A satellite antenna and a taller helical one stand side by side on a drone's tail and need a rainproof lid that radio waves pass through. The lid closes on a flat base with an outline of 105 × 60 mm and round ends; above that seam, the satellite antenna is centred 34 mm from one end, 42 mm across and 10 mm high, and the helix, 47 mm from it along the outline, is 18 mm across and 43 mm high. Wind at 15 m/s, rotor wash, sun and rain act on it, nobody has to open it again, and 4,000 are needed a year.

Rain, sun and radio waves point to a thin plastic lid, and ASA meets all three unpainted. At 4,000 a year it is injection moulded.

A single box tall enough for the helix would put a 48 mm wall across the whole outline. Instead the lid follows what is under it: a low skirt 8 mm high, a round dome 17 mm high over the satellite antenna, and a slim post 48 mm high over the helix. That leaves 5 mm above the one and 3 mm above the other, and about 2 mm round each, so neither touches when the lid flexes.

The wall is 2 mm everywhere. Its lower edge forms the glue joint on the base, which needs no screws through the top. Post, dome and skirt have 1°, 1.5° and 3° of draft, and everything opens downward, so the mould has no slides. Fillets ease the corners between the three heights.

CAD program (FreeCAD, mm):

```python
"""Antenna cap."""

import FreeCAD as App
import Part
from FreeCAD import Vector
from math import radians, tan

DRAFT = 1.5
ANTENNA_D = 50
OUTRIGGER = 47
ANTENNA_H = 17
POST_D = 27
POST_H = 48


def slope(angle):
    return tan(radians(angle))


def stud(d, z0, z1, draft=DRAFT):
    """A round boss or core: d across at z0, narrowing toward z1 (widening, if the draft is negative)."""
    height = z1 - z0
    return Part.makeCone(d / 2, d / 2 - height * slope(draft), height, Vector(0, 0, z0))


def outrigger(inset, height, taper):
    """A drafted slot: a half cone at each end of a straight middle."""
    r0 = (ANTENNA_D + 10 - 2 * inset) / 2
    r1 = r0 - height * slope(taper)
    length = OUTRIGGER - 2
    x0 = OUTRIGGER / 2 - 5 - length / 2
    up = Vector(0, 0, 1)

    profile = Part.makePolygon([
        Vector(x0, -r0, 0),
        Vector(x0, r0, 0),
        Vector(x0, r1, height),
        Vector(x0, -r1, height),
        Vector(x0, -r0, 0),
    ])
    middle = Part.Face(profile).extrude(Vector(length, 0, 0))

    ends = []
    for x, angle in ((x0, 90), (x0 + length, -90)):
        base = Vector(x, 0, 0)
        ends.append(Part.makeCone(r0, r1, height, base, up, 180).rotated(base, up, angle))
    return middle.multiFuse(ends).removeSplitter()


def antenna_cap_skin(inset):
    top = 8 - inset
    antenna = stud(ANTENNA_D + 1 - 2 * inset, 0, ANTENNA_H - inset)
    post = stud(POST_D + 1 - 2 * inset, 0, POST_H - inset, 1).translated(Vector(OUTRIGGER, 0, 0))
    skin = outrigger(inset, top, 3).multiFuse([antenna, post]).removeSplitter()
    # The full circles where the studs rise from the outrigger
    feet = [e for e in skin.Edges if abs(e.CenterOfMass.z - top) < 1e-4 and len(e.Vertexes) == 1]
    return skin.makeFillet(1 + inset, feet)


def make_antenna_cap():
    cap = antenna_cap_skin(0).cut(antenna_cap_skin(2))
    # The rims of the three ceilings inside; the full circles at z = 6 are the ends of fillets
    corners = []
    for e in cap.Edges:
        z = e.CenterOfMass.z
        if abs(z - (8 - 2)) < 1e-4 and len(e.Vertexes) == 2:
            corners.append(e)
        elif abs(z - (ANTENNA_H - 2)) < 1e-4 or abs(z - (POST_H - 2)) < 1e-4:
            corners.append(e)
    return cap.makeFillet(1, corners)


result = make_antenna_cap()
Part.show(result)
```
